Design the lid of a sealed motor box that works 5 m under water. Datum: pump axis, z = 0 at the joint.

The box's rim has round ends of radius 55 about x = -56 and 49, and its mouth has ends of radius 44.6 about the same points. Its 3.5 mm seal runs at radius 49.5 and pushes back with about 700 N. Screws of 3.5 mm enter the rim at (-109, 19), (102, 19), (-53, ±56.5) and (46, ±56.5). Six clips, 20 mm long, grip the long sides at x = -31.5, -3.5 and 24.5; their jaws bear at z = 4.3 and hook behind an edge.

A pump motor, 57 mm across, hangs below with its face at z = 5.6. A metal dish, 52 mm across with a 66 mm lip, sits above it; motor and lip clamp 3.4 mm between them. Two M12 sockets stand at (±66, -25). The pump's casing rests at z = 19.5 on (±36, -35) and (±57, 11), with 3.5 mm screws. We need 80,000 a year.

The seal decides the edge. Six screws share its 700 N, about 117 N each, and pull the 3.4 mm edge face to face on the rim. The clips hold the spans between them, so beads 0.9 mm high stand on the edge with end stops that keep each clip in place. Water pressure presses the cover shut.

I mould it in PP-GF30, which is stiff enough to keep the joint flat. The middle is raised to z = 9. That puts the motor's face at its height and gives the plate an upright wall that stiffens it. A shallow spigot, 3 mm deep, centres the cover in the box.

The wall is 3.4 mm at the large hole, as motor and dish clamp it there. Both socket holes are 12.3 mm.

Four posts carry the pump casing. Their screw holes stop 2.8 mm above the inside, so those screws need no seals. The part needs no slides, since everything faces up or down.

CAD program (build123d, mm):

```python
"""Motor cover. Here the pump axis stands at x = 0, y = -98, and the joint lies at z = 125."""

import math
from build123d import *

DRAFT = 0.7
TAP = {2.9: (2.3, 3.3, 6.6), 3.5: (2.8, 4.0, 7.8), 4.2: (3.4, 4.7, 9.4)}  # thread-forming screw: pilot, clearance hole, boss
PUMP_Y = -98
BOWL_X = (-56, 49)
BOWL_R = 48
BOWL_RIM = 125
BOX_WALL = 3.4
RIM_R = 55
COVER_TOP = 134
CLIPS_X = (-31.5, -3.5, 24.5)
CLIP_L = 20
BEAD = 0.9
RIM_SCREW_R, RIM_SCREWS_X, END_SCREW_ANGLE = 56.5, (-53, 46), 20
DISH_D = 52
SOCKET_AT, SERVO_SOCKET_AT, PORT_D = (66, -123), (-66, -123), 12  # M12 x 1.5 sockets
SHROUD_FOOT = 144.5
SHROUD_LEGS = [(36, -35), (57, 11)]


def shape(points):
    """A sketch from corners (u, v) or (u, v, radius)."""
    corners = [Vector(p[0], p[1]) for p in points]
    ends, edges = [], []
    for k, (p, c) in enumerate(zip(points, corners)):
        a, b = (corners[k - 1] - c).normalized(), (corners[(k + 1) % len(corners)] - c).normalized()
        if len(p) > 2 and p[2]:
            half = math.radians(a.get_angle(b)) / 2
            back = p[2] / math.tan(half)
            edges.append(Edge.make_three_point_arc(c + a * back, c + (a + b).normalized() * (p[2] / math.sin(half) - p[2]), c + b * back))
            ends.append((c + a * back, c + b * back))
        else:
            ends.append((c, c))
    edges += [Edge.make_line(ends[k - 1][1], e[0]) for k, e in enumerate(ends) if (ends[k - 1][1] - e[0]).length > 1e-6]
    return Face(Wire(edges))


def rect(u0, u1, v0, v1, r=0):
    return shape([(u0, v0, r), (u1, v0, r), (u1, v1, r), (u0, v1, r)])


def polar(r, angle, u=0, v=0):
    return u + r * math.cos(math.radians(angle)), v + r * math.sin(math.radians(angle))


def teardrop(a, ra, b, rb):
    """The outline round two circles."""
    way, lean = math.degrees(math.atan2(b[1] - a[1], b[0] - a[0])), math.degrees(math.acos((ra - rb) / math.dist(a, b)))
    p = [polar(ra, way + t, *a) for t in (lean, 180, -lean)] + [polar(rb, way + t, *b) for t in (-lean, 0, lean)]
    return Face(Wire([Edge.make_three_point_arc(*p[:3]), Edge.make_line(p[2], p[3]), Edge.make_three_point_arc(*p[3:]), Edge.make_line(p[5], p[0])]))


def prism(sketch, axis, start, end, draft=DRAFT):
    """The sketch drawn out along X (sketch in y, z), Y (x, z) or Z (x, y). It narrows toward end by the draft."""
    plane = {"X": Plane.YZ.offset(start), "Y": Plane.XZ.offset(-start), "Z": Plane.XY.offset(start)}[axis]
    way = Vector(*(float(axis == n) for n in "XYZ")) * (end - start)
    solid = Solid.extrude(plane * sketch, way)
    sides = [f for f in solid.faces() if abs(f.normal_at().dot(way.normalized())) < 0.5]
    return solid.draft(sides, Plane(plane.origin, z_dir=way), draft) if draft else solid


def peg(d, axis, start, end, u=0, v=0, draft=DRAFT):
    """A round boss or core pin, d across at start."""
    at = {"X": (start, u, v), "Y": (u, start, v), "Z": (u, v, start)}[axis]
    plane = Plane(at, z_dir=Vector(*(float(axis == n) for n in "XYZ")) * (end - start))
    length = abs(end - start)
    return Solid.make_cone(d / 2, d / 2 - length * math.tan(math.radians(draft)), length, plane) if draft else Solid.make_cylinder(d / 2, length, plane)


def pair(*solids):
    """The solids and their mirror images on the left side."""
    return [*solids, *(s.mirror(Plane.YZ) for s in solids)]


def cut(*solids):
    add(list(solids), mode=Mode.SUBTRACT, clean=False)


def join(*solids):
    add(list(solids), clean=False)


RIM_SCREWS = [*(polar(RIM_SCREW_R, angle, x, PUMP_Y) for x, angle in zip(BOWL_X, (180 - END_SCREW_ANGLE, END_SCREW_ANGLE))), *((x, PUMP_Y + s * RIM_SCREW_R) for x in RIM_SCREWS_X for s in (-1, 1))]


def stadium(r):
    return teardrop((BOWL_X[0], PUMP_Y), r, (BOWL_X[1], PUMP_Y), r)


def clip_beads(face, way):
    """Beads for the clips' barbs, each between two end stops."""
    ridge = lambda x0, x1, s, high: prism(rect(x0, x1, PUMP_Y + s * (RIM_R - 2), PUMP_Y + s * (RIM_R - 0.15)), "Z", face - way, face + way * high, 0)
    return [r for x in CLIPS_X for s in (-1, 1) for r in (ridge(x - CLIP_L / 2 - 1, x + CLIP_L / 2 + 1, s, BEAD), *(ridge(x + e * (CLIP_L / 2 + 0.15), x + e * (CLIP_L / 2 + 2), s, 2.6) for e in (-1, 1)))]


def cover_ports():
    return [peg(d, "Z", COVER_TOP - BOX_WALL - 1, COVER_TOP + 1, *at, 0.5) for d, at in ((DISH_D + 0.5, (0, PUMP_Y)), (PORT_D + 0.3, SOCKET_AT), (PORT_D + 0.3, SERVO_SOCKET_AT))]


with BuildPart() as cover:
    add(prism(stadium(RIM_R), "Z", BOWL_RIM, BOWL_RIM + BOX_WALL))
    join(prism(stadium(BOWL_R - 1.8), "Z", BOWL_RIM + 1, COVER_TOP, 3), prism(stadium(BOWL_R - BOX_WALL - 0.3), "Z", BOWL_RIM + 1, BOWL_RIM - 3, 3), *clip_beads(BOWL_RIM + BOX_WALL, 1))
    join(*pair(*(peg(TAP[3.5][2], "Z", COVER_TOP - 1, SHROUD_FOOT, x, PUMP_Y + y) for x, y in SHROUD_LEGS)))
    join(*(peg(TAP[3.5][2] + 1.6, "Z", BOWL_RIM, BOWL_RIM + BOX_WALL, *at) for at in RIM_SCREWS))
    cut(prism(stadium(BOWL_R - BOX_WALL - 2.2), "Z", BOWL_RIM - 4, COVER_TOP - BOX_WALL), *cover_ports(), *(peg(TAP[3.5][1], "Z", BOWL_RIM + BOX_WALL + 1, BOWL_RIM - 1, *at, 0.5) for at in RIM_SCREWS))
    cut(*pair(*(peg(TAP[3.5][0], "Z", SHROUD_FOOT + 1, COVER_TOP - 0.6, x, PUMP_Y + y, 0) for x, y in SHROUD_LEGS)))

result = cover.part
```
